Design the body of a small two-jaw air gripper; it is guide and cylinder. Zero is the mounting face's centre, x along the jaws, z up, in mm.
- Jaws: T-feet 11.94x5.94, necks 6.5, soles z 27.03, ends ±28.2 closed, travel 4.
- Wedge: head 20x6.4, z 24.3-36.1, rod 6 in 6x8x6 bush, fitted from above.
- Piston: bore 20, seal travels z 12.8-19.8, stops at z 14.2 inside its 11.5 recess.
- Cap: 44x28, top z 3.1, spigot 20.92 to z 6.3; M2.5 at (±16,±5).
- Cover: 17.6x22.6x1.52, top z 38; M2.5 at ±(5.5,8).
- Base plate: M3 from above or M4 from below, 35x22; 3 mm pins x ±19; air x ±14.
- Back bracket: M3 35 apart, 3 mm pins 25 apart.
- M5 fittings front and back; two 4 mm switches per long side; grease nipple.
- O-rings: rod 5.8x1.5, base air 3x1. A 2.5 mm ball, pressed in, closes the air drilling in the +x end.

Loads: 8 bar; 1,270 N lifting one guide ledge. Keep it light. 1,500 yearly.

It must be light, airtight and accurate in its guide, so I mill it from 7075-T6 bar and hard-anodise it. At 1,500 a year a casting die doesn't pay, as slot and bore need cutting anyway.

The T-slot is 12 x 6 mm, 0.06 mm over the feet, with a 6.7 mm neck. Its ledges are 5 mm thick, and 3.48 mm under the cover.

A 10.6 mm boss hangs from the cylinder roof into the piston's recess. It is the upper stop and holds the rod seal and part of the bush's seat, which saves height. A 9 mm way above lets the bush in from the top.

Below the bore, a 21 mm entry takes the cap's spigot and one air feed. The switch slots leave 0.93 mm of wall under pressure there, stressed to 9 MPa at 8 bar.

Pockets 6 mm wide sink the M3 heads. The bracket holes, at z 17.5, cross the base screws' holes, so the bracket can't be combined with M3 screws from above.

The part in FreeCAD (millimetres):

```python
"""Housing."""

import math
import FreeCAD as App
import Part
from FreeCAD import Vector

EDGE = 0.2  # broken edges
LEAD = 0.3  # lead-in of holes and shaft ends
SEAL_LEAD, SEAL_TAPER = 0.4, 3  # ISO 3601-2 lead-in for an O-ring: its depth, and its length to that depth
POINT = 140  # angle of a drill's point
PITCH = {2.5: 0.45, 3: 0.5, 4: 0.7, 5: 0.8}  # ISO 261 coarse threads
CLEAR = {2.5: 2.9, 3: 3.4, 4: 4.3}  # ISO 273 clearance holes
RUN_OUT = 2  # pitches of pilot hole beyond a thread
REAM_STOCK, REAM_RUN_OUT = 0.2, 0.7  # a reamed hole's pilot is so much smaller and deeper
LENGTH, WIDTH, END_R = 56, 28, 70
BACK_CORNER_R, FRONT_CORNER_R = 1, 0.3
HEIGHT, GUIDE_H = 38, 14  # with the cap; the overhanging guide
BASE_L, BASE_R = 44, 1  # lower body and cap
MOUNT_X, MOUNT_Y = 35, 22  # passes ISO 4762 M3 from above
MOUNT_M, MOUNT_THREAD = 4, 6  # tapped from below
MOUNT_SINK_ANGLE = 118
POCKET_W, POCKET_DEPTH, POCKET_R = 6, 12, 0.25
SLOT_W, SLOT_NECK_W = 12, 6.7
SLOT_DEPTH, SLOT_H = 11, 6
CHAMBER_L, CHAMBER_R, CHAMBER_Z = 25, 2.5, 24  # room for the wedge
SIDE_M, SIDE_Z, SIDE_SEAT_D, SIDE_SEAT_DEPTH = 3, 17.5, 6, 7  # side mounting by ISO 4762 M3
DOWEL_D, SIDE_DOWEL_X, SIDE_DOWEL_DEPTH = 3, 25, 5  # H7 for ISO 8734 pins
BASE_DOWEL_X, BASE_DOWEL_DEPTH = 38, 4
SWITCH_D, SWITCH_MOUTH, SWITCH_SUNK = 4.2, 3, 2  # the 4 mm C-slot
SWITCH_X, SWITCH_TOP = 12.5, 31
LEAD_WAY_TOP, LEAD_WAY_DEPTH = 35.5, 3.5
BORE, ROD_D = 20, 6
ENTRY_D, ENTRY_Z = 21, 8  # takes the cap's spigot and feed A; the piston seal passes it free
RELIEF_Z, RELIEF_D, ROOF_Z = 20.4, 19.7, 22.3  # beyond the piston seal's travel the bore is left as milled
BOSS_D, ROD_HOLE_D = 10.6, 6.2  # holds bush and rod seal, and is the upper stop
BUSH_D = 8
BUSH_L = 6
BUSH_SUNK, BUSH_WAY_D = 0.2, 9  # it is pressed in from above, between the ledges
CAP_T = 3.1
SCREW_M = 2.5  # cover and cap screws
CAP_SCREW_X = 32
CAP_SCREW_Y = 10
CAP_THREAD = 5.8
PORT_RING = (3, 1)
SLIDING_DEPTH, SLIDING_W = 1.32, 2  # pneumatic glands, 12 to 14% squeeze as coated
STATIC_DEPTH = 0.8
PORT_M, PORT_X, PORT_Z, PORT_THREAD = 5, 24, 11, 6.5  # M5 fittings, front and back
BASE_PORT_X = 28
GALLERY_D, GALLERY_X, RISER_X, RISER_OVER = 2, 25, 27, 0.6  # galleries join front and back, risers join the base
FEED_A_D, FEED_A_W, FEED_A_Z = 12, 1.6, 6.2  # a crescent from the entry into riser A, above the cap's seal
FEED_B_D, FEED_B_Z = 1.8, 21.3  # into the relief under the roof
BALL_D = 2.5
BALL_SEAT_DEPTH = 2.2
BALL_PRESS = 0.03  # interference
NIPPLE_SEAT_D, NIPPLE_SEAT_DEPTH, NIPPLE_THREAD = 6, 1.8, 7
NIPPLE_M = 4
COVER_L, COVER_W, COVER_R, COVER_GAP = 17.6, 22.6, 3, 0.1
COVER_T = 1.52  # 16 gauge
COVER_SCREW_X = 11
COVER_SCREW_Y = 16
COVER_THREAD = 4.3
LAND = 0.8
GUIDE_Z = HEIGHT - GUIDE_H
SLOT_Z = HEIGHT - SLOT_DEPTH
NIPPLE_Z = SLOT_Z + SLOT_H / 2
POCKET_Z = HEIGHT - POCKET_DEPTH
COVER_Z = HEIGHT - COVER_T
SWITCH_Y = WIDTH / 2 - SWITCH_SUNK
SEAL_LEAD_L = SEAL_TAPER * SEAL_LEAD
BORE_Z = ENTRY_Z + SEAL_TAPER * (ENTRY_D - BORE) / 2
BUSH_Z = CHAMBER_Z - BUSH_SUNK - BUSH_L
ROD_GROOVE_Z = BUSH_Z - LAND - SLIDING_W
BOSS_Z = ROD_GROOVE_Z - LAND
FEED_A_X = (FEED_A_D - RISER_X) / 2
PORT_SEAT_D = PORT_RING[0] + 2 * PORT_RING[1]
CAP_GROOVE_Z = CAP_T + SEAL_LEAD_L


def pair(pitch, v=0):
    return [(-pitch / 2, v), (pitch / 2, v)]


def four(pitch_x, pitch_y):
    return pair(pitch_x, -pitch_y / 2) + pair(pitch_x, pitch_y / 2)[::-1]


def level(z):
    return App.Placement(Vector(0, 0, z), App.Rotation())


MOUNTS = four(MOUNT_X, MOUNT_Y)
CAP_SCREWS = four(CAP_SCREW_X, CAP_SCREW_Y)
COVER_SCREWS = four(COVER_SCREW_X, COVER_SCREW_Y)[::2]
SWITCHES = four(SWITCH_X, 2 * SWITCH_Y)
RISERS = [(-RISER_X / 2, PORT_Z + RISER_OVER - CAP_T), (RISER_X / 2, FEED_B_Z + RISER_OVER - CAP_T)]  # x, depth
UNDERSIDE = App.Placement(Vector(0, 0, CAP_T), App.Rotation(Vector(1, 0, 0), 180))
FRONT = App.Placement(Vector(0, -WIDTH / 2, 0), App.Rotation(Vector(1, 0, 0), 90))
BACK = App.Placement(Vector(0, WIDTH / 2, 0),
                     App.Rotation(Vector(0, 0, 1), 180) * App.Rotation(Vector(1, 0, 0), 90))
FEED_B = App.Placement(Vector(BASE_L / 2, 0, FEED_B_Z), App.Rotation(Vector(0, 1, 0), 90))
FEED_B_DEPTH = (BASE_L - RELIEF_D) / 2 + LEAD


def point_length(d, angle=POINT):
    return d / 2 / math.tan(math.radians(angle / 2))


def tapped(m, depth):
    """The steps (diameter, depth) of a blind thread and its pilot."""
    return [(m, depth), (m - PITCH[m], depth + RUN_OUT * PITCH[m])]


def reamed(d, depth):
    """The steps (diameter, depth) of a blind reamed seat and its pilot."""
    return [(d, depth), (round(d - REAM_STOCK, 1), depth + REAM_RUN_OUT)]


def turned(outline):
    """A solid of revolution about Z from (radius, z) corners."""
    points = [Vector(r, 0, z) for r, z in outline]
    face = Part.Face(Part.makePolygon(points + points[:1]))
    return face.revolve(Vector(0, 0, 0), Vector(0, 0, 1), 360)


def drilling(steps, lead=0):
    """The room of a stepped hole from z = 0 downward, with its lead-in and the drill's point."""
    outline, top = [(0, 0)], lead
    if lead:
        outline.append((steps[0][0] / 2 + lead, 0))
    for d, depth in steps:
        outline += [(d / 2, -top), (d / 2, -depth)]
        top = depth
    return turned(outline + [(0, -top - point_length(steps[-1][0]))])


def placed(tool, plane, points=((0, 0),)):
    """Copies of a tool at (x, y) points of a plane."""
    return [tool.transformed((plane * App.Placement(Vector(x, y, 0), App.Rotation())).toMatrix())
            for x, y in points]


def uprights(shape):
    """The upright edges of a prism."""
    middle = shape.BoundBox.Center.z
    return [e for e in shape.Edges if abs(e.CenterOfMass.z - middle) < 0.01]


def block(length, width, height, z, r=0):
    """A box standing at z, centred on the Z axis, with rounded upright edges."""
    box = Part.makeBox(length, width, height, Vector(-length / 2, -width / 2, z))
    return box.makeFillet(r, uprights(box)) if r else box


def slot_outline(spacing, width):
    """A slot along Y with its end centres spaced so far."""
    r, y = width / 2, spacing / 2
    return Part.Face(Part.Wire([
        Part.LineSegment(Vector(r, -y, 0), Vector(r, y, 0)).toShape(),
        Part.Arc(Vector(r, y, 0), Vector(0, y + r, 0), Vector(-r, y, 0)).toShape(),
        Part.LineSegment(Vector(-r, y, 0), Vector(-r, -y, 0)).toShape(),
        Part.Arc(Vector(-r, -y, 0), Vector(0, -y - r, 0), Vector(r, -y, 0)).toShape(),
    ]))


def guide_body():
    y = WIDTH / 2
    x = LENGTH / 2 - END_R + math.sqrt(END_R ** 2 - y ** 2)
    outline = Part.Wire([
        Part.LineSegment(Vector(-x, -y, GUIDE_Z), Vector(x, -y, GUIDE_Z)).toShape(),
        Part.Arc(Vector(x, -y, GUIDE_Z), Vector(LENGTH / 2, 0, GUIDE_Z), Vector(x, y, GUIDE_Z)).toShape(),
        Part.LineSegment(Vector(x, y, GUIDE_Z), Vector(-x, y, GUIDE_Z)).toShape(),
        Part.Arc(Vector(-x, y, GUIDE_Z), Vector(-LENGTH / 2, 0, GUIDE_Z), Vector(-x, -y, GUIDE_Z)).toShape(),
    ])
    body = Part.Face(outline).extrude(Vector(0, 0, GUIDE_H))
    body = body.makeFillet(BACK_CORNER_R, [e for e in uprights(body) if e.CenterOfMass.y > 0])
    return body.makeFillet(FRONT_CORNER_R, [e for e in uprights(body) if e.CenterOfMass.y < 0])


housing = block(BASE_L, WIDTH, GUIDE_Z - CAP_T, CAP_T, BASE_R).fuse(guide_body()).removeSplitter()

# Screw pockets, open to the long sides
pocket = slot_outline(WIDTH - MOUNT_Y, POCKET_W).extrude(Vector(0, 0, POCKET_DEPTH))
pocket = pocket.makeFillet(POCKET_R, [e for e in pocket.Edges if abs(e.CenterOfMass.z) < 0.01])
for tool in placed(pocket, level(POCKET_Z), four(MOUNT_X, WIDTH)):
    housing = housing.cut(tool)

# T-slot, wedge chamber and cover recess
housing = housing.cut(block(LENGTH + 2, SLOT_W, SLOT_H, SLOT_Z))
housing = housing.cut(block(LENGTH + 2, SLOT_NECK_W, SLOT_DEPTH, SLOT_Z)).removeSplitter()
ledges = [e for e in housing.Edges
          if abs(e.CenterOfMass.z - SLOT_Z - SLOT_H) < 0.01
          and abs(abs(e.CenterOfMass.y) - SLOT_NECK_W / 2) < 0.01
          and e.Length > LENGTH / 2]
housing = housing.makeChamfer(LEAD, ledges)
rims = [e for e in housing.Edges
        if abs(e.CenterOfMass.z - CAP_T) < 0.01 or abs(e.CenterOfMass.z - HEIGHT) < 0.01]
housing = housing.makeChamfer(EDGE, rims)
cuts = [
    block(CHAMBER_L, SLOT_NECK_W, SLOT_Z - CHAMBER_Z, CHAMBER_Z, CHAMBER_R),
    block(COVER_L + 2 * COVER_GAP, COVER_W + 2 * COVER_GAP, COVER_T, COVER_Z, COVER_R + COVER_GAP),
]
cuts += placed(drilling(tapped(SCREW_M, COVER_THREAD), EDGE), level(COVER_Z), COVER_SCREWS)

# Entry, cylinder and roof boss; the rod's hole, the bush's seat and its way in; the rod seal's groove
cuts.append(turned([
    (0, CAP_T), (ENTRY_D / 2 + SEAL_LEAD, CAP_T), (ENTRY_D / 2, CAP_GROOVE_Z), (ENTRY_D / 2, ENTRY_Z),
    (BORE / 2, BORE_Z), (BORE / 2, RELIEF_Z), (RELIEF_D / 2, RELIEF_Z), (RELIEF_D / 2, ROOF_Z),
    (BOSS_D / 2, ROOF_Z), (BOSS_D / 2, BOSS_Z), (ROD_HOLE_D / 2, BOSS_Z), (ROD_HOLE_D / 2, BUSH_Z),
    (BUSH_D / 2, BUSH_Z), (BUSH_D / 2, CHAMBER_Z - LEAD), (BUSH_D / 2 + LEAD, CHAMBER_Z),
    (BUSH_WAY_D / 2, CHAMBER_Z), (BUSH_WAY_D / 2, HEIGHT), (0, HEIGHT)]))
cuts.append(Part.makeCylinder(ROD_D / 2 + SLIDING_DEPTH, SLIDING_W, Vector(0, 0, ROD_GROOVE_Z)))

# Mounting from the base, and the cap's threads
core = MOUNT_M - PITCH[MOUNT_M]
cuts += placed(drilling([(MOUNT_M, MOUNT_THREAD), (core, POCKET_Z)], EDGE), UNDERSIDE, MOUNTS)
cuts += placed(drilling(reamed(DOWEL_D, BASE_DOWEL_DEPTH), LEAD), UNDERSIDE, pair(BASE_DOWEL_X))
cuts += placed(drilling(tapped(SCREW_M, CAP_THREAD), EDGE), UNDERSIDE, CAP_SCREWS)
sink = turned([(0, 0), (core / 2 + LEAD, 0), (0, -point_length(core + 2 * LEAD, MOUNT_SINK_ANGLE))])
cuts += placed(sink, level(POCKET_Z), MOUNTS)

# Mounting on the back face
cuts += placed(drilling([(SIDE_SEAT_D, SIDE_SEAT_DEPTH), (CLEAR[SIDE_M], WIDTH)], EDGE),
               FRONT, pair(MOUNT_X, SIDE_Z))
cuts += placed(drilling(reamed(DOWEL_D, SIDE_DOWEL_DEPTH), LEAD), BACK, pair(SIDE_DOWEL_X, SIDE_Z))

# Ports, galleries, risers and feeds
for side in (FRONT, BACK):
    cuts += placed(drilling(tapped(PORT_M, PORT_THREAD), EDGE), side, pair(PORT_X, PORT_Z))
for x, z in pair(GALLERY_X, PORT_Z):
    cuts.append(Part.makeCylinder(GALLERY_D / 2, WIDTH, Vector(x, -WIDTH / 2, z), Vector(0, 1, 0)))
for x, y in pair(BASE_PORT_X):
    cuts.append(Part.makeCylinder(PORT_SEAT_D / 2, STATIC_DEPTH, Vector(x, y, CAP_T)))
for x, depth in RISERS:
    cuts += placed(drilling([(GALLERY_D, depth)]), UNDERSIDE, [(x, 0)])
cuts.append(Part.makeCylinder(FEED_A_D / 2, FEED_A_W, Vector(FEED_A_X, 0, FEED_A_Z)))
cuts += placed(drilling(reamed(BALL_D - BALL_PRESS, BALL_SEAT_DEPTH) + [(FEED_B_D, FEED_B_DEPTH)]), FEED_B)

# Seat of the grease nipple, open to the T-slot
cuts += placed(drilling([(NIPPLE_SEAT_D, NIPPLE_SEAT_DEPTH), (NIPPLE_M, NIPPLE_THREAD),
                         (NIPPLE_M - PITCH[NIPPLE_M], WIDTH / 2)], EDGE), FRONT, [(0, NIPPLE_Z)])

# C-slots for the open and closed switches; their mouths run on as lead ways
cuts += placed(drilling([(SWITCH_D, SWITCH_TOP - CAP_T)]), UNDERSIDE, SWITCHES)
lead_way = slot_outline(2 * LEAD_WAY_TOP - SWITCH_MOUTH, SWITCH_MOUTH).extrude(Vector(0, 0, -LEAD_WAY_DEPTH))
for side in (FRONT, BACK):
    cuts += placed(lead_way, side, pair(SWITCH_X))

for tool in cuts:
    housing = housing.cut(tool)

result = housing.removeSplitter()
Part.show(result)
```
